A machine's chassis slides sideways on two fixed, hard-chromed bars of 35 mm diameter. Each bar runs through a steel tube with a plain bearing at each end, which is the part wanted here: 480 a year.

Measured from the tube's end face:

- The seat in the tube is 42 mm in diameter and 40 mm deep. The tube is 50 mm outside.
- An M4 screw in the tube's wall, 28 mm in from the end face, stands 2 mm into the seat.
- A flat steel cheek faces the tube's end, 55 mm away at mid-travel. The bearing must end the travel at 50 mm each way by meeting it.
- Load up to 5 kN across the bar, at 9 mm/s, a few strokes for each job.
- Mud, water and grit outdoors. No greasing.

Slow strokes, dirt and no grease point to a solid polymer bearing. I turn it from acetal bar, which takes up little water and runs well on chrome.

The bore is turned to 35.2 mm and closes a little when the bush is pressed in, so the bar keeps about 0.1 mm of play. The spigot is 42.08 mm, a light press in the 42 mm seat, and 39 mm long so that it does not bottom. With the flange the bearing is 44 mm long, and 5,000 N over 35 × 44 mm is 3.2 MPa, low for acetal at this speed.

The flange is 5 mm thick and as wide as the tube. It takes up the difference between the 55 mm gap and the 50 mm of travel, so the bush itself is the end stop, and plastic meets steel there.

A press fit in plastic relaxes with time. One 4.5 mm hole, 28 mm behind the flange, takes the tip of the tube's screw and keeps the bush from creeping out. Lead-ins at the edges help it over the bar and into the seat.

The part in build123d (millimetres):

```python
"""Guide bush. ."""

import math
from build123d import *

GUIDE_D = 35
GUIDE_TUBE_D = 50
GUIDE_SEAT = (42, 40)
GUIDE_FLANGE = 5
BUSH_SCREW = 28
CLEAR = {3: 3.4, 4: 4.5, 5: 5.5, 6: 6.6, 8: 9, 10: 11, 12: 12.5, 16: 16.5}


def less(a, b):
    return a[0] - b[0], a[1] - b[1]


def rounded(points, origin=(0, 0)):
    """A face through corners (x, y) or (x, y, radius), measured from origin."""
    corners, runs = [Vector(*less(p, origin)) for p in points], []
    for i, p in enumerate(corners):
        radius = points[i][2] if len(points[i]) > 2 else 0
        a, b = (corners[i - 1] - p).normalized(), (corners[(i + 1) % len(corners)] - p).normalized()
        half = math.acos(max(-1, min(1, a.dot(b)))) / 2
        reach = radius / math.tan(half)
        runs.append((p + a * reach, p + (a + b).normalized() * (radius / math.sin(half) - radius), p + b * reach) if radius else (p,))
    edges = []
    for run, after in zip(runs, runs[1:] + runs[:1]):
        if len(run) > 1:
            edges.append(Edge.make_three_point_arc(*run))
        if (after[0] - run[-1]).length > 1e-6:
            edges.append(Edge.make_line(run[-1], after[0]))
    face = Face(Wire(edges))
    return face if face.normal_at().Z > 0 else -face


def spot(origin, way, x_dir=None):
    """A place whose z axis points that way."""
    return Location(Plane(origin, x_dir=x_dir, z_dir=way))


def turned(profile):
    """A body of revolution about z from (radius, z) corners."""
    with BuildPart() as body:
        with BuildSketch(Plane.XZ):
            add(rounded(profile))
        revolve(axis=Axis.Z)
    return body.part


def bore(places, d, length):
    """Round holes in the open part, centred on their places."""
    with Locations(*places):
        Cylinder(d / 2, length, mode=Mode.SUBTRACT)


r, i, flange, end = GUIDE_SEAT[0] / 2 + 0.04, GUIDE_D / 2 + 0.1, GUIDE_TUBE_D / 2, 1 - GUIDE_SEAT[1]
with BuildPart() as bush:
    add(turned([(i + 0.5, GUIDE_FLANGE), (flange, GUIDE_FLANGE), (flange, 0), (r, 0), (r, end + 1), (r - 1, end), (i + 0.5, end), (i, end + 0.5), (i, GUIDE_FLANGE - 0.5)]))
    bore([spot((r, 0, -BUSH_SCREW), (1, 0, 0))], CLEAR[4], r)

result = bush.part
```
